- A bent 6 mm steel bracket holds a robot's gear motor: an upright plate on a flat foot. Two of these parts per bracket keep upright and foot square.
- Datum: the inner corner of upright and foot, where the bend has an 8 mm inside radius.
- The foot reaches 70 mm from the upright. M8 screws with 16 mm washers stand 34 and 58 mm from the upright, 52 mm to either side of the foot's middle, and are tightened from above.
- The gearbox's flange hangs over the foot, its lower edge at height 69.
- Load: a chain pulls at the gearbox's shaft, 18 mm outside the upright's mid-plane. At peak it is 1,900 N, up to 65° below level, so up to 1,700 N downward. It drops away and returns each time the drive reverses.
- Inside a hull, some oil and damp.
- 800 a year.

The downward pull puts 1,700 N x 18 mm = 31 N m on the bend. The 6 mm plate could carry that, but it would flex at each reversal and let the sprocket go out of line. A triangular web welded into the corner stops this.

It is 4 mm S235, laser cut and tumbled, welded to the bracket and zinc plated with it. No bend is needed.

It runs 56 mm along the foot and 64 mm up the upright, which leaves 5 mm under the gearbox's flange. The two far tips are cut blunt, 8 mm wide, so the weld has metal to end on.

The inner corner is cut off from 10 mm on one edge to 10 mm on the other. It passes clear of the bracket's 8 mm bend radius, and the web seats on both flat faces. Being thin and upright, it leaves the screws free for washer and key.

The part in CadQuery (millimetres):

```python
"""Gusset."""

import cadquery as cq

BRACKET_R = 8
GUSSET_T = 4
GUSSET_L = 56
GUSSET_H = 64

clip = BRACKET_R + 2
gusset = (
    cq.Workplane("XY")
    .polyline([(clip, 0), (GUSSET_L, 0), (GUSSET_L, 8), (8, GUSSET_H), (0, GUSSET_H), (0, clip)])
    .close()
    .extrude(GUSSET_T)
)

result = gusset
```
